- Roof over a sliding table's rail and belt; it keeps dropped screws out. An operator's hand may lean on it with 50 N.
- Datum: z from the deck, x from the module's middle.
- End caps, 486 mm apart over their outer faces, have end walls 3 mm thick and 115 mm wide. Their inner shelves, ±54.5 mm wide, stand 28.5 mm high and have M3 threads at x ±40, 8 mm in from the outer faces.
- The moving saddle passes below it up to z = 27.5, within x ±52. Its arms pass out sideways at z 9 to 15, and rise outside from x = ±58.5.
- The table passes above at z = 36.
- Nothing may stand proud of the top. 600 a year.

The saddle leaves this roof only its two ends to stand on, so it spans 470 mm between screws, 1 mm above a moving part. A flat strip, 2.5 mm thick, would sag about 10 mm under a hand's 50 N. With a skirt along each side, 15 mm deep, the section has some 3,850 mm⁴, and sags 50 x 470³ / (48 x 69,000 x 3,850) = 0.4 mm. It would touch at roughly 120 N.

The skirts end at z = 16, 1 mm over the saddle's arms, and hide the slot from above. The width of 115 mm leaves 1 mm to the saddle outside.

One constant section with 2.5 mm walls suits extrusion in 6063-T6, sawn to 479 mm so that 0.5 mm stays free at each end wall. Four countersunk M3 holes keep the top flush.

The model, in CadQuery:

```python
"""Y cover."""

import cadquery as cq


def pair(half, middle=0):
    return (middle - half, middle + half)


def grid(us, vs):
    return [(u, v) for u in us for v in vs]


CLEARANCE = {3: 3.4, 4: 4.5, 5: 5.5, 6: 6.6, 8: 9, 10: 11}
COUNTERSINK = 6.7  # ISO 10642 M3
SEAM = 0.5
Y_HALF = 57.5
Y_ENDS = (-325, 161)
Y_H = 31
CAP_WALL = 3
CAP_HOLE_Y = 8
CAP_COVER_SCREWS = pair(40)
Y_WALL = 2.5
Y_SKIRT_Z = 16

half = (Y_ENDS[1] - Y_ENDS[0]) / 2
inner, under = Y_HALF - Y_WALL, Y_H - Y_WALL
length = 2 * (half - CAP_WALL - SEAM)

channel = cq.Workplane("XY", origin=(0, 0, Y_SKIRT_Z)).box(
    2 * inner, length, under - Y_SKIRT_Z, centered=(True, True, False)
)
cover = (
    cq.Workplane("XY", origin=(0, 0, Y_SKIRT_Z))
    .box(2 * Y_HALF, length, Y_H - Y_SKIRT_Z, centered=(True, True, False))
    .faces(">Z")
    .edges("|Y")
    .fillet(1.5)
    .cut(channel)
    .copyWorkplane(cq.Workplane("XY", origin=(0, 0, Y_H)))
    .pushPoints(grid(CAP_COVER_SCREWS, pair(half - CAP_HOLE_Y)))
    .cskHole(CLEARANCE[3], COUNTERSINK, 90)
)

result = cover
```
